An emergency stop button on a cart's side sits in a square well, so that passing loads don't strike it. This part is the frame round the well's mouth. It carries the well and fixes it to the side panel.

- The well is 78 mm square outside with 2 mm walls. It is welded to the frame's back, and its inside must stay open.
- The panel, 3 mm thick, has an 88 mm square opening on the same centre.
- Four M4 screws at a pitch of 100 x 100 hold it from outside.
- A hard slap on the button, taken as 500 N, must not push the well in.
- On one panel an antenna dome begins 64 mm to one side of the centre, on two others a limit switch begins 63 mm to the side.
- Well and frame are coated together in a signal colour; 200 a year.

If the frame lies on the outside of the panel, a slap presses it against the steel and the screws only keep it there. So I make it larger than the opening: 122 mm square, overlapping by 17 mm all round, with 4 mm corners. It ends 2 mm short of the limit switch and 3 mm short of the antenna.

The middle is cut out 74 mm square, flush with the inside of the well, so the well's walls stand fully on the frame for welding and no ledge narrows the mouth.

Between the well's wall and the panel's edge the frame bridges 5 mm. A 500 N slap spread round the well is 1.6 N/mm, which gives about 12 MPa in 2 mm sheet. So 2 mm of DC01 is enough, the same as the well's walls, which suits the weld.

It is cut flat by laser, with four 4.5 mm holes.

CAD program (CadQuery, mm):

```python
"""Stop surround."""

import cadquery as cq

SURROUND = 122
SURROUND_PITCH = 100
WELL = 78
CLEAR = {3: 3.4, 4: 4.5, 5: 5.5, 6: 6.6, 8: 9, 10: 11, 12: 13}
THIN = 2  # sheet of the frame and of the well

result = (
    cq.Workplane("XY")
    .rect(SURROUND, SURROUND)
    .extrude(THIN)
    .edges("|Z")
    .fillet(4)
    .cut(cq.Workplane("XY").rect(WELL - 2 * THIN, WELL - 2 * THIN).extrude(THIN))
    .cut(
        cq.Workplane("XY")
        .rarray(SURROUND_PITCH, SURROUND_PITCH, 2, 2)
        .circle(CLEAR[4] / 2)
        .extrude(THIN)
    )
)
```
